A finishing bowl's discharge spout is shut by a plug that is drawn out by hand. This part joins the plug's inner disc to its outer cover and holds them 197.6 mm apart, face to face and on one axis. The disc is 127 mm across and 6.35 mm thick, the cover 222 mm across and 7.9 mm thick; both are mild steel. The spout's bore between them is at least 150 mm. Drawing the plug takes about 80 N, and shaking puts up to 100 N across the disc's end. A lip seal at the disc keeps media and water out of the space round the part. The yearly need is 40.

The loads are small, so the part should be simple, light to lift and easy to weld square. A piece of 2 in pipe, 60.3 mm outside with a 3.9 mm wall, does that. It is sawn to 197.6 mm and weighs 1.1 kg. Its wide end gives the disc a broad seat, which a thin rod would not.

With 100 N at the disc, the bending moment at the cover is 100 × 198 = 19.8 N m. The pipe's section modulus is about 9,200 mm³, so the stress is 2 MPa.

Disc and cover close both ends, and the last weld would blow out as the air inside heats. A 4 mm hole through one wall lets it escape. It sits 15 mm from the cover, at the end away from the wet side of the seal. Mild steel S235 suits the welds to its neighbours, and the stem is painted with them.

The part in build123d (millimetres):

```python
"""Plug stem."""

from build123d import *

PLATE_1_4 = 6.35
PLATE_5_16 = 7.94
SPOUT_END = 348
GASKET_T = PLATE_5_16
COVER_S = SPOUT_END + GASKET_T
PLUG_DISC_S = 152
PLUG_DISC_T = PLATE_1_4
STEM_S, STEM_D, STEM_T = PLUG_DISC_S + PLUG_DISC_T, 60.3, 3.9  # 2 in pipe
STEM_VENT_D = 4
STEM_VENT_AT = 15


def radial(az, r, z):
    """A place on an upright cylinder: z points outward, y upward."""
    return Rot(0, 0, az) * Pos(0, -r, z) * Rot(90, 0, 0)


def annulus(outside, inside):
    with BuildSketch() as ring:
        Circle(outside)
        Circle(inside, mode=Mode.SUBTRACT)
    return ring.sketch


with BuildPart() as stem:
    extrude(annulus(STEM_D / 2, STEM_D / 2 - STEM_T), COVER_S - STEM_S)
    with Locations(radial(0, STEM_D / 2, COVER_S - STEM_S - STEM_VENT_AT)):
        Cylinder(STEM_VENT_D / 2, 3 * STEM_T, mode=Mode.SUBTRACT)

result = stem.part
```
